Inside a robot's elbow, a hollow shaft joins the J4 reducer to the forearm. Datum is the end that sits in the reducer's 84 mm recess. Both neighbours have eight 6.6 mm holes on a 68 mm circle. A ball bearing of 80 mm bore sits from 183 to 193 mm, and the forearm's face is at 195 mm, with an 80 mm pilot 4 mm deep.

A cable tube ends inside the datum end, and a 35 x 52 x 7 seal must run on it there. A 20 mm torch cable goes through the middle. Four motor leads, up to 8.5 mm thick, roll round the outside, no closer to the axis than 43 mm. Between 25 and 125 mm they have to get inside, to a 48 mm rubber bush at 160 mm. Old grease leaves the reducer through a 5 mm hole at a radius of 33 mm, midway between two of the screw holes, and must be let out at the side, 21 mm along.

The load is 1,000 N m of bending and 160 N m of torque. 300 a year.

The leads set the outside and the bush sets the inside: 84 mm over a 48 mm bore. That leaves an 18 mm wall, enough for M6 threads on the 68 mm circle at both ends.

The way in for the leads is a milled window, 40 mm wide and 94 mm long. It is the weakest section, with about 1.2·10⁶ mm⁴ left. Even with the whole 1,000 N m on it, the stress is 10⁶ · 45/(1.2·10⁶), or about 38 MPa. So 6061-T6 will do, and it saves two thirds of a steel shaft's weight.

The shaft is turned from hollow bar. Its last 16 mm are 80 mm in diameter, so one seat takes the bearing and then centres the forearm. The seal has a 52 mm recess at the other end.

For the grease, a 4 mm hole runs in from the end face and meets an M8 x 1 port in the side, closed by a plug. The hole lies at a radius of 30.5 mm, clear of the plug's end at 34 mm, and still overlaps the reducer's hole by 2 mm.

CAD program (CadQuery, mm):

```python
"""J4 shaft."""

import math
import cadquery as cq

PITCH = {2: 0.4, 3: 0.5, 4: 0.7, 5: 0.8, 6: 1, 8: 1.25, 10: 1.5, 12: 1.75, 16: 2}
TAP_DRILL = {2: 1.6, 3: 2.5, 4: 3.3, 5: 4.2, 6: 5, 8: 6.8, 10: 8.5, 12: 10.2, 16: 14}
DRILL_POINT, JIG_POINT = 140, 118  # carbide drills on the mill, HSS drills in a jig
LEAD_IN = 0.5  # chamfer of bores, spigots and shaft ends
PLAY = 0.04  # off a spigot or shaft that slides into its bore
J4_FACE, J4_OUT_CIRCLE, J4_OUT_COUNT, J4_OUT_SCREW = 32, 68, 8, 6  # seats on the output side of its flange


def holes(on, d, depth, tap=0, thread=0, point=DRILL_POINT):
    """What the drill and the tap take away below each point on the workplane."""
    r = d / 2
    tip = r / math.tan(math.radians(point / 2))
    mouth = [(r, -thread), (tap / 2, -thread), (tap / 2, 0)] if tap else [(r, 0)]
    hole = (
        cq.Workplane("XZ")
        .polyline([(0, -depth - tip), (r, -depth), *mouth, (0, 0)])
        .close()
        .revolve(360, (0, 0, 0), (0, 1, 0))
        .val()
    )
    return on.eachpoint(lambda loc: hole.moved(loc), useLocalCoordinates=True)


ELBOW_NOSE = 363
J4_SEAT_X = 140
J4_BEARING = (80, 100, 10)
J4_DRAIN_X = 191  # the drain port, measured along the forearm from J3, as are ELBOW_NOSE and J4_SEAT_X; to drain, a hose is screwed in instead of the plug
FOREARM_ROOT = ELBOW_NOSE + 2

J4_SHAFT_X, J4_SHAFT_D, J4_SHAFT_BORE, J4_SEAL = J4_SEAT_X + J4_FACE - 2, 84, 48, (35, 52, 7)
J4_SHAFT_L = FOREARM_ROOT + 4 - J4_SHAFT_X

body_r = (J4_SHAFT_D - PLAY) / 2
bearing_r = (J4_BEARING[0] - PLAY) / 2
shoulder = J4_SHAFT_L - 16
bore_r, seal_r, seal_depth = J4_SHAFT_BORE / 2, J4_SEAL[1] / 2, J4_SEAL[2]

# The closed profile, anticlockwise, with its square outside corners broken
shaft = (
    cq.Workplane("XZ")
    .polyline([
        (body_r - LEAD_IN, 0), (body_r, LEAD_IN),
        (body_r, shoulder - LEAD_IN), (body_r - LEAD_IN, shoulder),
        (bearing_r, shoulder),
        (bearing_r, J4_SHAFT_L - LEAD_IN), (bearing_r - LEAD_IN, J4_SHAFT_L),
        (bore_r + LEAD_IN, J4_SHAFT_L), (bore_r, J4_SHAFT_L - LEAD_IN),
        (bore_r, seal_depth + LEAD_IN), (bore_r + LEAD_IN, seal_depth),
        (seal_r, seal_depth),
        (seal_r, LEAD_IN), (seal_r + LEAD_IN, 0),
    ])
    .close()
    .revolve(360, (0, 0, 0), (0, 1, 0))
)

# window for the leads
window = (
    cq.Workplane("XZ", origin=(0, -12, 0))
    .center(0, 75)
    .rect(40, 94)
    .extrude(J4_SHAFT_D / 2 - 12)
    .edges("|Y")
    .fillet(10)
)
shaft = shaft.cut(window)

# drain seat
J4_DRAIN = cq.Plane((J4_SHAFT_D / 2 - 1, 0, J4_DRAIN_X - J4_SHAFT_X), (0, 1, 0), (1, 0, 0))
shaft = shaft.cut(cq.Workplane(J4_DRAIN).circle(14 / 2).extrude(2))

# screws
bottom = cq.Plane((0, 0, 0), (1, 0, 0), (0, 0, -1))
top = cq.Plane((0, 0, J4_SHAFT_L), (1, 0, 0), (0, 0, 1))
for end in (bottom, top):
    circle = cq.Workplane(end).polarArray(J4_OUT_CIRCLE / 2, 180 / J4_OUT_COUNT, 360, J4_OUT_COUNT)
    shaft = shaft.cut(holes(circle, TAP_DRILL[J4_OUT_SCREW], 17 + 3 * PITCH[J4_OUT_SCREW], J4_OUT_SCREW, 17))

# drain
shaft = shaft.cut(holes(cq.Workplane(J4_DRAIN).pushPoints([(0, 0)]), 7, 13, 8, 9, point=JIG_POINT))

# grease way
shaft = shaft.cut(holes(cq.Workplane(bottom).pushPoints([(30.5, 0)]), 4, J4_DRAIN.origin.z, point=JIG_POINT))

result = shaft
```
